In a robot arm the forearm leaves the elbow drive at a right angle, and this part joins the two. Measured from the point where the two axes cross, each neighbour meets it 68 mm out on a ring of face teeth, 80.6 mm inside and 91 mm outside: 16 teeth, 2.2 mm deep, at 22° pitch. The one wide gap starts in the plane of both axes, on the side of the other mouth, and runs 15° anticlockwise seen from outside. Within the elbow's ring of teeth, twelve M4 screw heads, 7 mm across on a 73 mm circle, stand 1 mm past the plane where the teeth meet. A V-clamp grips each 91 mm rim over an 85 mm neck with 29 kN, inside a 14 mm gap between barrels 116 mm across, which a rubber band closes. The elbow gives up to 150 Nm, and three wires of about 2.4 mm pass through. The arm works among dust and splashes; 5,000 are needed a year.

The outside follows the 116 mm barrels, so the bend's centreline can't be tighter than 58 mm. It is 60 mm.

Inside, the hollow is 108 mm across but the necks only 72 mm, and the path curves. No steel core would draw out, so the part is cast in A356 in a permanent mould round a sand core. Pressure die casting would break up such a core.

The body's wall is 4 mm. At each mouth it thickens to an 8 mm end wall that carries the neck, whose own wall is 6.5 mm. Inside the teeth the neck is stepped out to 80.6 mm, down to 2 mm below the plane where they meet, which clears the elbow's screw heads by 1 mm in depth and 0.3 mm at the side. The clamp's 29 kN passes from the rim straight into the teeth, and 150 Nm of bending puts only 5 MPa on the neck. Flanges are turned and teeth milled after casting, since they set the angle between the axes. The wires have the whole 72 mm bore.

CAD program (build123d, mm):

```python
"""Elbow bend."""

import math
from functools import cache
from build123d import *

FOREARM_BACK = 137
RING_WALL = 1.2
TOOTH_PITCH, TOOTH_TIP, TOOTH_ROOT, TOOTH_FLANK = 22, 1, 1.2, 60  # flank against the axis
KEY_GAP = 15  # one wide gap beside one wide tooth: a seam shuts one way only
GAP_ANGLES = range(KEY_GAP + TOOTH_PITCH // 2, 360 - KEY_GAP, TOOTH_PITCH)
VEE_RIM, VEE_FLANK = 3, 15
COLLAR_LENGTH = 9
FLANGE_FLOOR = 4
PRELOAD_GAP = 1.5
CLIP_ROOM = 3.2
HUB_COLLAR_HEIGHT = 4.5
WIRE_TUBE = 15
TUBE_NUT = (17, 2)
TUBE_SEAL = (WIRE_TUBE, 21, 3)
STAR_THICK = 1.5
CLUTCH_THICK = 1
PIN_LENGTH = 15
PIN_TRAVEL = 3
SPRING_FITTED = 8
ENCODER_THICK = 2
ENCODER_GAP = 0.5
ENCODER_RECESS = 1.3
ENCODER_HUB = 1.3
ENCODER_SHIM, ENCODER_PILOT = 0.5, 2  # each ring has its own shim, picked in steps of 0.05 to give the gap
READER_HEIGHT = 2.5
PLATE_THICK = 2
PILLAR = 13
SPACER = 9
DRIVE_PLUGS = {"port power": ("Power", -8), "port bus": ("Signal", 19), "centre bus": ("Signal", 40), "centre power": ("Power", 67),
               "brake": ("Brake", 138), "output encoder": ("Sensor", 166), "motor encoder": ("Sensor", 288)}
MOTOR_PLUG_ANGLE = 243


def sin(angle):
    return math.sin(math.radians(angle))


def cos(angle):
    return math.cos(math.radians(angle))


def tan(angle):
    return math.tan(math.radians(angle))


class Size:
    """One size of joint module. Its z runs from the housing's output face toward the lid, its x into the side port."""

    def __init__(self, **sizes):
        vars(self).update(sizes)
        self.seat, self.bearing_outer, self.bearing_width = self.bearing
        self.front_bearing = self.floor + FLANGE_FLOOR + PRELOAD_GAP
        self.spline = self.front_bearing + self.bearing_width - 0.5
        self.race = self.spline + self.spline_width
        self.deck = self.race + self.race_width + self.brim
        self.cam, self.collar = self.spline + 1.5, self.race + 3
        self.bulkhead = self.deck + self.bulkhead_thick
        self.hub = self.bulkhead - 1.5
        self.rear_bearing = self.hub - self.bearing_width
        self.seal_step = self.rear_bearing - CLIP_ROOM
        self.lip_seal = self.seal_step - self.seal[2]
        self.stator = self.bulkhead + 1 + self.winding
        self.stator_top = self.stator + self.stack
        self.star = self.stator_top + self.winding + 3.5
        self.spring_seat, self.snap = self.stator_top + HUB_COLLAR_HEIGHT, self.star + STAR_THICK + CLUTCH_THICK
        self.spring_room = self.star - CLUTCH_THICK - self.spring_seat
        self.shaft_end, self.set_screw = self.spring_seat - 0.5, self.spring_seat - HUB_COLLAR_HEIGHT / 2
        self.boss = self.star - PIN_TRAVEL
        self.plate = self.boss + PILLAR
        self.plate_top = self.plate + PLATE_THICK
        self.motor_ring = self.plate - READER_HEIGHT - ENCODER_GAP - ENCODER_THICK
        self.output_ring = self.plate_top + READER_HEIGHT + ENCODER_GAP
        self.hub_end = self.motor_ring + ENCODER_RECESS - ENCODER_SHIM
        self.tube_seal = self.hub_end - ENCODER_PILOT - TUBE_SEAL[2]
        self.tube_shoulder = self.output_ring - ENCODER_HUB - ENCODER_SHIM
        self.tube_nut = self.output_ring + ENCODER_THICK
        self.tube_end = self.tube_nut + TUBE_NUT[1] + 0.3
        self.board = self.plate_top + SPACER
        self.pin_circle = self.motor / 2 + 5
        self.pin_floor = self.star - PIN_LENGTH - SPRING_FITTED
        self.ring_seat = self.radius - RING_WALL
        self.plugs = {**DRIVE_PLUGS, "motor": ("Terminal" if self.vee else "Motor", MOTOR_PLUG_ANGLE)}


MEDIUM = Size(name="Medium", radius=58, crossing=62, port=64, band=14, crotch=2, blend=27,
              rim=37, slope=22, top=64, lean=6, edge=11, lid_circle=49, posts={45: 33, 135: 28, 225: 28, 315: 33},
              vee=(40.3, 42.5, 45.5), clamp_screw=51.4, port_floor=22, floor=-4, screw_seat=-4,
              gear_size=25, gear=110, gear_circle=102, race_split=89, race_width=18, roller=4, brim=2.5, flex=63,
              spline_outer=85, spline_circle=73, spline_width=10, screw=4, gear_screw=30, flange_screw=30,
              bearing_name="6805", bearing=(25, 37, 7), seal=(30, 40, 5), seal_lead=2.5, cam_bore=28, shaft_bore=18, bulkhead_thick=4, wave=(4, 0.4, 2.2, 95),
              motor=84, air_gap=60, rotor_bore=48, stack=20, winding=4, torque=(1.8, 4.5), wire=2,
              board_name="Large", board_radius=41, board_circle=35.5, plug_circle=33, wire_drop=49.5, arms=3, turns=3,
              grams=dict(flex=140, spline=190, cam=190, outer=440, inner=350, stator=450, rotor=160))
BEND_LEG = FOREARM_BACK - MEDIUM.crossing - MEDIUM.band
BEND_RADIUS, BEND_WALL = 60, 4
BEND_END, BEND_BORE, BEND_RECESS = 8, 72, 2  # end wall, bore of the neck, depth of the step inside the teeth
DOWN = (Align.CENTER, Align.CENTER, Align.MAX)


def polar(radius, angle, z=0):
    return Vector(radius * cos(angle), radius * sin(angle), z)


def outline(points, plane=Plane.XZ):
    """A sketch from corner points; a third number rounds that corner."""
    with BuildSketch(plane) as sketch:
        with BuildLine():
            FilletPolyline(*[p[:2] for p in points], radius=[p[2] if len(p) > 2 else 0 for p in points], close=True)
        make_face()
    return sketch.sketch


def cut_at(places, tool):
    with Locations(*places):
        add(tool, mode=Mode.SUBTRACT)


def holes_at(places, diameter, depth):
    with Locations(*places):
        Cylinder(diameter / 2, depth, align=DOWN, mode=Mode.SUBTRACT)


def vee_flange(s, mate, way):
    """The toothed flange from its neck round to its bore. It mates at z = mate, and its teeth point along way."""
    bore, neck, rim = s.vee
    rows = [(neck, -s.band / 2), (neck, -VEE_RIM - (rim - neck) * tan(VEE_FLANK)), (rim, -VEE_RIM), (rim, TOOTH_TIP), (bore, TOOTH_TIP)]
    return [(r, mate + way * z) for r, z in rows]


def tooth_gap(s, z, over, width):
    """Corners of one gap between face teeth, z above the mating plane, where both flanks are radial."""
    out, near, far = z * tan(TOOTH_FLANK), s.vee[0] - over, (s.vee[2] + over) / cos(width / 2)
    return [polar(r, 0) + polar(out, -90) for r in (near, far)] + [polar(r, width) + polar(out, width + 90) for r in (far, near)]


@cache
def tooth_gaps(s):
    high = TOOTH_TIP + 0.3
    with BuildPart() as gaps:
        for angle, width in ((0, KEY_GAP), *((angle, TOOTH_PITCH / 2) for angle in GAP_ANGLES)):
            top = Plane((0, 0, high), polar(1, angle), (0, 0, -1))
            extrude(outline([(p.X, -p.Y) for p in reversed(tooth_gap(s, high, 6, width))], top), high + TOOTH_ROOT, taper=TOOTH_FLANK)
    return gaps.part


def stub_length(s):
    return s.band / 2 + TOOTH_TIP if s.vee else COLLAR_LENGTH


BEND_MOUTHS = (Plane((0, 0, BEND_LEG), (1, 0, 0), (0, 0, 1)), Plane((BEND_LEG, 0, 0), (0, 0, 1), (1, 0, 0)))


@cache
def bend_body(inset):
    with BuildPart() as body:
        with BuildSketch(Plane.XY.offset(BEND_RADIUS)):
            with Locations(Rot(0, 0, 30)):
                Circle(MEDIUM.radius - inset)
        revolve(axis=Axis((BEND_RADIUS, 0, BEND_RADIUS), (0, -1, 0)), revolution_arc=90)
        if inset:
            for mouth in BEND_MOUTHS:
                split(bisect_by=mouth.offset(-BEND_END), keep=Keep.BOTTOM)
        else:
            for end in body.faces().filter_by(GeomType.PLANE):
                extrude(end, BEND_LEG - BEND_RADIUS)
    return body.part


s = MEDIUM
with BuildPart() as bend:
    add(bend_body(0))
    add(bend_body(BEND_WALL), mode=Mode.SUBTRACT)
    for mouth in BEND_MOUTHS:
        section = Plane(mouth.origin, mouth.x_dir, -mouth.y_dir)
        revolve(outline([*vee_flange(s, s.band / 2, 1)[:-1], (0, stub_length(s)), (0, 0)], section), Axis(mouth.origin, mouth.z_dir))
        holes_at([mouth.offset(s.band)], BEND_BORE, s.band + BEND_END)
        holes_at([mouth.offset(s.band)], 2 * s.vee[0], s.band / 2 + BEND_RECESS)
        cut_at([mouth.offset(s.band / 2)], tooth_gaps(s))

result = bend.part
```
